Under a drone's belly, payloads of up to 7 kg are pushed in from the front on a slide plate 228 mm wide, 250 mm long and 30 mm high, and must stop and latch. Measure y forward from the plate's stopped aft end and x from the middle. The rail hangs on four rubber mounts with M4 threads at x ±70, y 52 and 207, whose lower faces are level and 15 mm below the belly. Two cross bars, 226 mm long and 12 mm high, are clamped under it by the same screws. The latch is a 10 N spring plunger with a knurled shank for an 8 mm hole; it enters the plate's port edge at y 129.5, 13 mm above its underside. Landings put up to 206 N on the rail. It works outdoors, and 60 are made a year.

The plate can be carried by its edges, so the rail is an open channel with inturned lips. At 60 a year it is cut by laser from 1.2 mm 5052-H32, folded and painted.

The walls stand 233.6 mm apart inside, which leaves 2.8 mm beside the plate. They are 51 mm deep, so the plate clears the cross bars by more than 6 mm. The lips are 12 mm wide. In a landing each takes 103 N, at most 11.4 mm from the wall's middle. Spread over the plate's 250 mm this gives about 20 MPa.

The aft end of each wall is folded inward as a stop, so stops need no extra parts. The plunger's hole is reamed in the port wall, since its knurled shank is pressed in there. A window of 204 x 126 mm lightens the web between the mounts. Behind the channel the web runs on as a ramp that rises 7° toward the belly.

The part in FreeCAD (millimetres):

```python
"""Payload rail. A channel whose lips take a payload's slide from the front, down to two stops; its web runs back up to the belly as a ramp. z = 0 is the top of the web; y counts forward from the tip of the drone's tail, and the plate's stopped aft end lies at y = 873."""

import math
import FreeCAD as App
import Part
from FreeCAD import Vector

SIDES = (1, -1)
CLEAR = {3: 3.4, 4: 4.5, 5: 5.5}  # clearance holes, ISO 273
RAIL_FROM, RAIL_TO, RAIL_HALF, RAIL_DEPTH, RAIL_LIP, RAIL_SHEET, RAIL_BEND_R = 875, 1130, 118, 51, 12, 1.2, 2
RAMP_KNEE, RAMP_LENGTH, RAMP_HALF, RAMP_ANGLE = 866, 102, 110, 7
RAMP_WINDOW = (184, 70, 20)
RAIL_WINDOW, RAIL_STOP = (204, 126, 20), (24, 45)  # in the web; the depths between which each wall's aft end is folded in
RAIL_LOCK_AT, RAIL_LOCK_DEPTH = (RAIL_FROM + RAIL_TO) / 2, 37  # a spring plunger in the port wall latches the payload
PLUNGER_HOLE_D = 8
DAMPER_X = 70
DAMPERS_AT = (925, 1080)
DAMPERS = [(side * DAMPER_X, y) for side in SIDES for y in DAMPERS_AT]
RAIL_LOCK = Vector(-RAIL_HALF, RAIL_LOCK_AT, -RAIL_LOCK_DEPTH)


def bent_section(corners, thickness, radius):
    """The section of a bent sheet from its middle line."""
    points = [Vector(x, y, 0) for x, y in corners]
    ways = [(b - a).normalize() for a, b in zip(points, points[1:])]
    normals = [Vector(0, 0, 1).cross(way) for way in ways]
    middle_r = radius + thickness / 2
    outlines, starts, ends = [], [], []
    for shift in (thickness / 2, -thickness / 2):
        edges = []
        at = points[0] + normals[0] * shift
        starts.append(at)
        for i, corner in enumerate(points[1:-1]):
            half_turn = ways[i].getAngle(ways[i + 1]) / 2
            setback = middle_r * math.tan(half_turn)
            inward = (ways[i + 1] - ways[i]).normalize()
            centre = corner + inward * (middle_r / math.cos(half_turn))
            first = corner - ways[i] * setback + normals[i] * shift
            last = corner + ways[i + 1] * setback + normals[i + 1] * shift
            crest = centre - inward * (first - centre).Length
            edges.append(Part.LineSegment(at, first).toShape())
            edges.append(Part.Arc(first, crest, last).toShape())
            at = last
        end = points[-1] + normals[-1] * shift
        edges.append(Part.LineSegment(at, end).toShape())
        ends.append(end)
        outlines.append(edges)
    start_cap = Part.LineSegment(*starts).toShape()
    end_cap = Part.LineSegment(*ends).toShape()
    return Part.Face(Part.Wire(outlines[0] + [end_cap] + outlines[1][::-1] + [start_cap]))


def window_cutter(length, width, radius):
    """A block with rounded corners, centred on the origin, that cuts through the sheet."""
    height = 2 * RAIL_SHEET
    block = Part.makeBox(length, width, height, Vector(-length / 2, -width / 2, -height / 2))
    return block.makeFillet(radius, [e for e in block.Edges if abs(e.Length - height) < 1e-6])


def rail_web_cuts():
    cuts = [Part.makeCylinder(CLEAR[4] / 2, RAIL_SHEET, Vector(x, y, -RAIL_SHEET)) for x, y in DAMPERS]
    cuts.append(window_cutter(*RAIL_WINDOW).translated(Vector(0, sum(DAMPERS_AT) / 2, top)))
    return cuts


side, top, bottom = RAIL_HALF - RAIL_SHEET / 2, -RAIL_SHEET / 2, -RAIL_DEPTH + RAIL_SHEET / 2
lip, knee, angle, stop = RAIL_HALF - RAIL_LIP, RAMP_KNEE, math.radians(RAMP_ANGLE), RAIL_FROM - RAIL_BEND_R - RAIL_SHEET / 2

channel = bent_section([(-lip, bottom), (-side, bottom), (-side, top), (side, top), (side, bottom), (lip, bottom)], RAIL_SHEET, RAIL_BEND_R)
channel.Placement = App.Placement(Vector(0, RAIL_FROM, 0), App.Rotation(Vector(1, 0, 0), 90))
channel = channel.extrude(Vector(0, RAIL_TO - RAIL_FROM, 0))

ramp = bent_section([(RAIL_FROM, top), (knee, top), (knee - RAMP_LENGTH * math.cos(angle), top + RAMP_LENGTH * math.sin(angle))], RAIL_SHEET, RAIL_BEND_R)
ramp.Placement = App.Placement(Vector(-RAMP_HALF, 0, 0), App.Rotation(Vector(1, 1, 1), 120))  # x to y, y to z
ramp = ramp.extrude(Vector(2 * RAMP_HALF, 0, 0))

tabs = []
for way in SIDES:
    tab = bent_section([(way * side, RAIL_TO), (way * side, stop), (way * lip, stop)], RAIL_SHEET, RAIL_BEND_R)
    tab.translate(Vector(0, 0, -RAIL_STOP[1]))
    tabs.append(tab.extrude(Vector(0, 0, RAIL_STOP[1] - RAIL_STOP[0])))

rail = channel.multiFuse([ramp] + tabs).removeSplitter()

for cutter in rail_web_cuts():
    rail = rail.cut(cutter)

ramp_window = window_cutter(*RAMP_WINDOW).translated(Vector(0, -RAMP_LENGTH / 2, 0))
ramp_window.rotate(Vector(0, 0, 0), Vector(1, 0, 0), -RAMP_ANGLE)
ramp_window.translate(Vector(0, knee, top))
rail = rail.cut(ramp_window)

rail = rail.cut(Part.makeCylinder(PLUNGER_HOLE_D / 2, RAIL_SHEET, RAIL_LOCK, Vector(1, 0, 0)))

result = rail
Part.show(result)
```
